Inside a toy robot's chest, a flat link has to swing each arm out and in; that makes 200,000 links a year. Take x outward from the centre plane and z up. One end turns on a slider's 3.4 mm stud at x 6, which rises from z 86.7 to 96.9. The other turns on the arm's 4.4 mm boss, which moves meanwhile from (25.6, 84.4) to (20.5, 83.5). A screw post whose lower corner is rounded to 2.4 mm about (12.5, 96.7) stands in between. Across its thickness the link has 2.4 mm of room at the boss, under a washer, and 2.6 mm at the stud, under a rail. The drive asks less than 1 N of it, but a child may pull on the arm. The joints get grease once and no care after that.

Both end positions give the same distance between stud and boss, 19.7 mm, so a rigid link will do. With the slider up, a straight one 5 mm wide would run about 0.6 mm into the screw post. So the link dips 5 mm at its middle and passes the post with about 1 mm to spare.

It is moulded in acetal, which turns on ABS and acetal pegs with little wear, and which bends rather than cracks when the arm is pulled, as long as it has no sharp notch. Left plain, the two legs would meet in a sharp inside corner on the upper side of the dip, just where a pull on the arm stretches the link most, and it might crack there. So that corner has a radius of 2 mm, and so have the corners where the legs run into the eyes; this takes nothing from the gap to the post. It is 2 mm thick and flat, so it can be turned over and the same piece serves both arms. The eyes are 6 and 7 mm across round bores of 3.6 and 4.6 mm, which gives 0.2 mm of play and 1.2 mm of wall at each. The washer and the rail keep it in place, so it needs no clips of its own.

The model, in build123d:

```python
"""Spreader. From the slider's stud along x to the arm, dipping between them."""

from math import atan2, cos, degrees, dist, radians, sin, sqrt, tan
from build123d import *

PLAY = 0.2  # on the diameter of a running fit


def swung(point, centre, angle):
    """A point turned anticlockwise about a centre."""
    u, v, a = point[0] - centre[0], point[1] - centre[1], radians(angle)
    return centre[0] + u * cos(a) - v * sin(a), centre[1] + u * sin(a) + v * cos(a)


def step(point, length, angle):
    """The point that lies a length away, at an angle."""
    return swung((point[0] + length, point[1]), point, angle)


def bearing(a, b):
    """The angle of the line from a to b."""
    return degrees(atan2(b[1] - a[1], b[0] - a[0]))


LIFT_ANGLE = 90
CHEST = (5, 109)
BONNET_TILT = 18  # the bonnet stands this much further nose-down on the robot than on the truck
FOLD = LIFT_ANGLE + BONNET_TILT
ARM = 28.4
ARM_ANGLE = 21
SHOULDER, OUTER_SHOULDER = (20.5, 97.7), (27, 106.6)
ELBOW, OUTER_ELBOW, ARM_MIDDLE = (step(p, length, ARM_ANGLE - 90) for p, length in ((SHOULDER, ARM), (OUTER_SHOULDER, ARM), (SHOULDER, ARM / 2)))
SPREADER_Y = (15.4, 17.4)
JOURNAL, SPREADER_BOSS = 3.4, 4.4
CAM_PIN = (CHEST[0] - 3.7, CHEST[1] - 5.1)  # the bonnet's cross pin that works the slider
STROKE = swung(CAM_PIN, CHEST, -FOLD)[1] - CAM_PIN[1]
STUD_X = 6
STUD_DROP = STROKE + ARM_MIDDLE[1] - SHOULDER[1] + ARM / 2
STUD = (STUD_X, ARM_MIDDLE[1] + ((ARM_MIDDLE[0] - STUD_X) ** 2 - (SHOULDER[0] - STUD_X) ** 2 - STUD_DROP**2) / (2 * STUD_DROP))
SPREADER, SPREADER_SAG = dist(STUD, ARM_MIDDLE), 5
SPREADER_ROUND = 2  # radius of its inside corners, from which acetal would crack if they were sharp


def plane(axis, level):
    """The sketch plane square to an axis."""
    return {"x": Plane.YZ.offset(level), "y": Plane.XZ.offset(-level), "z": Plane.XY.offset(level)}[axis]


def point(axis, level, at):
    """A sketch point in space."""
    return tuple(plane(axis, level).from_local_coords(tuple(at)))


def way(axis, sign=1):
    """The direction along an axis."""
    return Vector(*(a == axis for a in "xyz")) * (1 if sign > 0 else -1)


def slot(a, b, width):
    """A round-ended outline about the line from a to b."""
    return [(*step(p, width / sqrt(2), bearing(a, b) + turn), width / 2) for p, turn in ((a, 135), (a, 225), (b, -45), (b, 45))]


def rounded(corners):
    """The lines and arcs of an outline."""
    runs, edges = [], []
    for before, here, after in zip(corners[-1:] + corners, corners, corners[1:] + corners[:1]):
        radius, turn = here[2] if here[2:] else 0, (bearing(here, after) - bearing(before, here) + 180) % 360 - 180
        reach, crown = radius * abs(tan(radians(turn / 2))), radius / cos(radians(turn / 2)) - radius
        runs.append((step(here, reach, bearing(here, before)), step(here, crown, bearing(before, here) + turn / 2 + (90 if turn > 0 else -90)),
                     step(here, reach, bearing(here, after))))
    for (start, middle, end), following in zip(runs, runs[1:] + runs[:1]):
        if dist(start, end) > 1e-6:
            edges.append(Edge.make_three_point_arc(start, middle, end))
        if dist(end, following[0]) > 1e-6:
            edges.append(Edge.make_line(end, following[0]))
    return edges


def sketch(axis, level, corners):
    with BuildSketch(plane(axis, level), mode=Mode.PRIVATE) as outline:
        make_face(rounded(corners))
    return outline.sketch


def prism(axis, start, end, corners, angle=0, edge=0):
    """An outline extruded from start to end, narrowing on the way by a draft angle, with a radius round its end."""
    along = way(axis, end - start)
    with BuildPart(mode=Mode.PRIVATE) as feature:
        extrude(sketch(axis, start, corners), abs(end - start), dir=along)
        if angle:
            draft([f for f in feature.faces() if abs(f.normal_at().dot(along)) < 0.5], Plane(point(axis, start, (0, 0)), z_dir=along), angle)
        if edge > 0:
            fillet(feature.faces().sort_by(Axis((0, 0, 0), along))[-1].edges(), edge)
    return feature.part


def turned(axis, at, profile):
    """A revolve of (level, radius) corners about an axis through a sketch point."""
    frame = Plane(point(axis, 0, at), x_dir=way(axis), z_dir=way("yzx"["xyz".index(axis)]))
    with BuildPart(mode=Mode.PRIVATE) as feature:
        with BuildSketch(frame):
            make_face(rounded(profile))
        revolve(axis=Axis(frame.origin, way(axis)))
    return feature.part


def bar(axis, start, end, at, d, angle=0, lead=0):
    """A round boss, peg or hole from start to end, narrowing by a draft angle, with a lead-in chamfer at its end."""
    tip, back = d / 2 - abs(end - start) * tan(radians(angle)), lead if end < start else -lead
    return turned(axis, at, [(start, 0), (start, d / 2), *([(end + back, tip)] if lead else []), (end, tip - lead), (end, 0)])


def pad(*solids):
    add(list(solids))


def pocket(*solids):
    add(list(solids), mode=Mode.SUBTRACT)


def sharp_edges(part, inside):
    """The sharp inside or outside edges of a body."""
    normals, sharp = {}, ShapeList()
    for face in part.faces():
        for edge in face.edges():
            normal = face.normal_at(edge @ 0.5)
            if edge in normals and normals[edge].cross(normal).dot(edge % 0.5) * (1 if inside else -1) > 0.3:
                sharp.append(edge)
            normals[edge] = normal
    return sharp


knee = (SPREADER / 2, -SPREADER_SAG)
with BuildPart() as link:
    pad(*[prism("y", *SPREADER_Y, slot(end, knee, 5)) for end in ((0, 0), (SPREADER, 0))], bar("y", *SPREADER_Y, (0, 0), 6),
        bar("y", *SPREADER_Y, (SPREADER, 0), 7))
    fillet(sharp_edges(link.part, inside=True), SPREADER_ROUND)  # above the dip, and where the legs run into the eyes
    pocket(bar("y", *SPREADER_Y, (0, 0), JOURNAL + PLAY), bar("y", *SPREADER_Y, (SPREADER, 0), SPREADER_BOSS + PLAY))

result = link.part
```
